Design the piece that closes a micro servo's gearbox, bears its output and mounts it. Datum: the case's upper seam, at this piece's foot, centre of the 22.9 x 12 mm case; x toward the output, z up.

- Mount: cut-out 23.3 x 12.4 mm; two rubber bushes, Ø4.5, 28.5 mm apart, made for a 2 mm plate and slid in from the ends
- Output at x 5.5: wheel Ø9.02, z 4.2 to 8.3; shoulder Ø5.6 to 9.4; journal Ø5 to 10.8; a 40 degree lug, radius 4.6, z 8.3 to 9.55 (9.35 inside radius 3.1), to be stopped 94 degrees either side of +x
- Gear pin Ø1 at x -0.2, top at z 9.7, with a Ø3.82 pinion up to 8.3
- Wheels up to Ø9.56 on both axes below z 4.05
- Motor pinion Ø2.38 at x -5.3, up to z 2
- Four 1.2 mm tapping screws at (±9.8, ±4.35), up to z 4.7
- Lips of the case below: 0.5 high, 0.6 inside the outline, 15.6 and 4.6 long
- Loads: 0.16 N m on the stops, 60 N sideways on the journal
- Yearly need: 500,000

The wheels nearly fill the 12 mm width. Rooms of 9.9 mm diameter clear them and leave 1.05 mm side walls. A turret of 5.85 mm radius covers the output wheel, and a 5.4 mm wide hump covers the pinion, with 0.65 mm of wall at its thinnest.

The cover is injection moulded in ABS. The output runs directly in its roof, in a 5.09 mm bore. A 0.2 mm ring under the roof lengthens the bearing to 1.3 mm. Less its chamfer, 60 N / (5 x 1.2 mm) gives 10 MPa.

Two ribs hang from the roof to meet the lug. At stall they take 0.16 N m / 3.75 mm = 43 N on 1.7 x 1.1 mm, or 23 MPa. A boss through the hump holds the pin's end in a blind seat, 0.015 mm tight.

The tabs are 2 mm thick. Their 4.3 mm keyholes open through a 3.7 mm mouth, so a bush slides in and stays. Screw pilots are 1 mm wide and 5.2 mm deep, beyond the screws' points.

The part in CadQuery (millimetres):

```python
"""Top cover."""

import cadquery as cq

CASE_L, CASE_W, CORNER_R = 22.9, 12, 1.2
WALL, DRAFT, EDGE_R, INSIDE_R = 1.2, 0.6, 0.4, 0.3
LIP_H = 0.5
LIP_SET = 0.6
LIP_PLAY = 0.03
LIP_L, LIP_W = 15.6, 4.6  # length of the lips along the sides and across the ends
SCREW_X, SCREW_Y, COLUMN_R = 9.8, 4.35, 1.75
SCREW_SPOTS = [(i * SCREW_X, j * SCREW_Y) for i in (-1, 1) for j in (-1, 1)]
SCREW_CLEAR_D, SCREW_PILOT_D, SCREW_PILOT_H = 1.35, 1, 5.2
OUTPUT_X = 5.5
PIN_X = -0.2
STOP = 94
JOURNAL_RUN = 0.09
PIN_GRIP = 0.015
END_PLAY = 0.15
FLOAT = 0.1
LEAD_IN = 0.3
BORE_CHAMFER = 0.1
TOP_H, HUMP_H, TURRET_H = 6.3, 10.1, 10.8
TURRET_R, ROOF_T = 5.85, 1.1
HUMP_END, HUMP_W = -3.3, 5.4
GEAR_ROOM_R, TURRET_ROOM_R, HUMP_ROOM_R = 4.95, 4.8, 2.05  # room for the middle wheels, the output wheel and the last pinion
TAB_SPAN, TAB_W, TAB_T, TAB_EDGE_R = 32.4, 11.4, 2, 0.2
MOUNT_PITCH, KEYHOLE_D, KEYHOLE_MOUTH = 28.5, 4.3, 3.7  # micro servo mount: two 2 mm screws beside a 23.3 x 12.4 cut-out
ROOF_Z = TURRET_H - ROOF_T
BEARING_R, BEARING_H = 3, 0.2  # a ring under the roof lengthens the output's bearing
STOP_H, STOP_T = 1.25, 2  # under the roof hang two ribs that the lug meets, and the gear pin's boss
STOP_Z = ROOF_Z - STOP_H
PIN_BOSS_R = 1.2  # the boss stands out of the hump, up to the turret's top
PIN_D = 1
JOURNAL_D = 5
COLLAR_R = 2.8
LUG_ANGLE = 40


def rounded_rect(length, width, r):
    return cq.Sketch().rect(length, width).vertices().fillet(r)


def room_outline():
    """The inside of a shell, with a screw column in each corner."""
    return (
        cq.Sketch()
        .rect(CASE_L - 2 * WALL, CASE_W - 2 * WALL)
        .push(SCREW_SPOTS)
        .circle(COLUMN_R, mode="s")
        .reset()
        .clean()
        .vertices()
        .fillet(2 * INSIDE_R)
    )


def round_block(x, z, r, height, taper=0):
    return cq.Workplane("XY", origin=(x, 0, z)).circle(r).extrude(height, taper=taper)


def lip_outline(play=0, inner=WALL):
    """Four straight lips between the columns; with play, the rebates that take them."""
    return (
        cq.Sketch()
        .rect(LIP_L + 4 * play, CASE_W - 2 * (LIP_SET - play))
        .rect(CASE_L - 2 * (LIP_SET - play), LIP_W + 4 * play)
        .rect(CASE_L - 2 * inner, CASE_W - 2 * inner, mode="s")
    )


def lead_in(d, size=BORE_CHAMFER):
    """The chamfer at the mouth of a bore that rises from z = 0."""
    return cq.Workplane(obj=cq.Solid.makeCone(d / 2 + size, d / 2 - size, 2 * size))


def shell_room(depth):
    """The drafted room inside a shell, from its mouth at z = 0, with a rounded far end."""
    return (
        cq.Workplane("XY")
        .placeSketch(room_outline())
        .extrude(depth, taper=DRAFT)
        .edges(">Z")
        .fillet(INSIDE_R)
    )


def pin_boss():
    """The boss that holds the gear pin's upper end."""
    boss = round_block(PIN_X, STOP_Z, PIN_BOSS_R, TURRET_H - STOP_Z)
    return boss.edges(">Z").fillet(TAB_EDGE_R)


def make_top_cover():
    ceiling = TOP_H - WALL

    # mounting tabs, each with a keyhole for a grommet
    cover = (
        cq.Workplane("XY")
        .placeSketch(rounded_rect(TAB_SPAN, TAB_W, EDGE_R))
        .extrude(TAB_T, taper=DRAFT)
        .edges(">Z")
        .fillet(TAB_EDGE_R)
    )
    keyholes = (
        cq.Workplane("XY")
        .rarray(MOUNT_PITCH, 1, 2, 1)
        .circle(KEYHOLE_D / 2)
        .extrude(TAB_T)
    )
    mouths = (
        cq.Workplane("XY")
        .rarray(MOUNT_PITCH + KEYHOLE_D, 1, 2, 1)
        .rect(KEYHOLE_D, KEYHOLE_MOUTH)
        .extrude(TAB_T)
    )
    cover = cover.cut(keyholes).cut(mouths)

    case = (
        cq.Workplane("XY")
        .placeSketch(rounded_rect(CASE_L, CASE_W, CORNER_R))
        .extrude(TOP_H, taper=DRAFT)
    )
    cover = cover.union(case).edges(">Z").fillet(EDGE_R)

    # hump over the gear pin
    hump = (
        cq.Workplane("XY", origin=((HUMP_END + OUTPUT_X) / 2, 0, ceiling))
        .placeSketch(rounded_rect(OUTPUT_X - HUMP_END, HUMP_W, 2 * EDGE_R))
        .extrude(HUMP_H - ceiling, taper=DRAFT)
    )
    cover = cover.union(hump).edges(">Z").fillet(EDGE_R)

    # turret
    turret = round_block(OUTPUT_X, ceiling, TURRET_R, TURRET_H - ceiling, DRAFT)
    cover = cover.union(turret).edges(">Z").fillet(EDGE_R)

    cover = cover.cut(shell_room(ceiling))
    for x in (OUTPUT_X, PIN_X):
        cover = cover.cut(round_block(x, 0, GEAR_ROOM_R, ceiling, DRAFT))
    cover = cover.cut(round_block(OUTPUT_X, ceiling, TURRET_ROOM_R, ROOF_Z - ceiling, DRAFT))
    cover = cover.cut(round_block(PIN_X, ceiling, HUMP_ROOM_R, STOP_Z - ceiling, DRAFT))

    for side in (1, -1):  # stop ribs, each with one face on a radius
        rib = (
            cq.Workplane("XY")
            .box(TURRET_R - WALL / 2 - COLLAR_R, STOP_T, STOP_H, centered=(False, True, False))
            .translate((COLLAR_R + FLOAT, side * STOP_T / 2, 0))
            .rotate((0, 0, 0), (0, 0, 1), side * (STOP + LUG_ANGLE / 2))
            .translate((OUTPUT_X, 0, STOP_Z))
        )
        cover = cover.union(rib)

    # plain bearing of the output, greased
    bearing_z = ROOF_Z - BEARING_H
    journal_d = JOURNAL_D + JOURNAL_RUN
    cover = (
        cover.union(round_block(OUTPUT_X, bearing_z, BEARING_R, BEARING_H))
        .cut(round_block(OUTPUT_X, bearing_z, journal_d / 2, BEARING_H + ROOF_T))
        .cut(lead_in(journal_d).translate((OUTPUT_X, 0, bearing_z)))
    )

    # blind press seat for the gear pin
    seat_d = PIN_D - PIN_GRIP
    cover = (
        cover.union(pin_boss())
        .cut(round_block(PIN_X, STOP_Z, seat_d / 2, STOP_H + END_PLAY))
        .cut(lead_in(seat_d).translate((PIN_X, 0, STOP_Z)))
    )

    rebates = (
        cq.Workplane("XY")
        .placeSketch(lip_outline(LIP_PLAY, 2 * WALL))
        .extrude(LIP_H + 2 * LIP_PLAY)
    )
    cover = cover.cut(rebates)

    pilots = (
        cq.Workplane("XY")
        .pushPoints(SCREW_SPOTS)
        .circle(SCREW_PILOT_D / 2)
        .extrude(SCREW_PILOT_H)
    )
    cover = cover.cut(pilots)
    mouth = cq.Workplane(obj=cq.Solid.makeCone(SCREW_CLEAR_D / 2, SCREW_PILOT_D / 2, LEAD_IN))
    for x, y in SCREW_SPOTS:
        cover = cover.cut(mouth.translate((x, y, 0)))
    return cover


result = make_top_cover()
```
